- The face that users bolt tools to, on the last axis of a 7 kg robot.
- Tool side to ISO 9409-1-31.5-4-M5: 40 mm h8 outside, 20 mm H7 recess, four M5 threads and a 5 mm dowel hole on a 31.5 mm circle, the dowel at 45°.
- Gear side: an output disc 40 mm across with a central recess 14 mm wide and 3 deep. The gear maker drills M4 threads, 8 deep, and a 5 mm dowel hole where we ask.
- The tool face lies 10 mm in front of the gear's output face.
- Peak torque 23 N m; tools are changed often, by learners.
- 30 a year.

Frequent tool changes wear threads and pilots, and paint would spoil the fits. The flange is therefore stainless 303, which machines well and needs no coating. It is turned, then drilled, reamed and tapped.

A 13.96 mm spigot, 2 mm long, centres it in the gear. One 5 mm dowel hole goes right through, so a single pin locates gear, flange and tool. At the peak that pin sees 23 / 0.01575 = 1.5 kN, or 74 N/mm² in shear.

Three M4 screws at 135°, 225° and 315° hold it, between the tool's threads. Their heads sink 4.5 mm into 8 mm counterbores. On the 31.5 mm circle these would leave 0.25 mm of rim, so they sit 1 mm further in, which leaves 1.25 mm outside and 0.75 mm to the recess. The recess is 6 mm deep.

The model, in CadQuery:

```python
"""Tool flange."""

import math
import cadquery as cq

SLIP = 0.04  # comes off a spigot's diameter
FLANGE_D, FLANGE_PILOT, FLANGE_CIRCLE = 40, 20, 31.5  # ISO 9409-1-31.5-4-M5
FLANGE_T = 10
FLANGE_SPIGOT = 14  # centres it in the J6 output
BORE = 8
EDGE = 0.3


def polar(radius, angle):
    return radius * math.cos(math.radians(angle)), radius * math.sin(math.radians(angle))


FLANGE_DOWEL = [polar(FLANGE_CIRCLE / 2, 45)]
FLANGE_FIXING = [polar(FLANGE_CIRCLE / 2 - 1, a) for a in (135, 225, 315)]

spigot, rim, pilot, bore = (FLANGE_SPIGOT - SLIP) / 2, FLANGE_D / 2, FLANGE_PILOT / 2, BORE / 2

# The half section, with its outer corners broken
flange = (
    cq.Workplane("XZ")
    .polyline([
        (spigot - EDGE, -2), (spigot, -2 + EDGE),
        (spigot, 0),
        (rim - EDGE, 0), (rim, EDGE),
        (rim, FLANGE_T - EDGE), (rim - EDGE, FLANGE_T),
        (pilot + EDGE, FLANGE_T), (pilot, FLANGE_T - EDGE),
        (pilot, FLANGE_T - 6),
        (bore + EDGE, FLANGE_T - 6), (bore, FLANGE_T - 6 - EDGE),
        (bore, -2 + EDGE), (bore + EDGE, -2),
    ])
    .close()
    .revolve(360, (0, 0), (0, 1))
)

result = (
    flange
    .copyWorkplane(cq.Workplane("XY", origin=(0, 0, FLANGE_T)))
    # tool: M5
    .polarArray(FLANGE_CIRCLE / 2, 0, 360, 4)
    .hole(5)
    # dowel
    .pushPoints(FLANGE_DOWEL)
    .hole(5)
    # bolts: M4, ISO 4762
    .pushPoints(FLANGE_FIXING)
    .cboreHole(4.5, 8, 4.5)
)
```
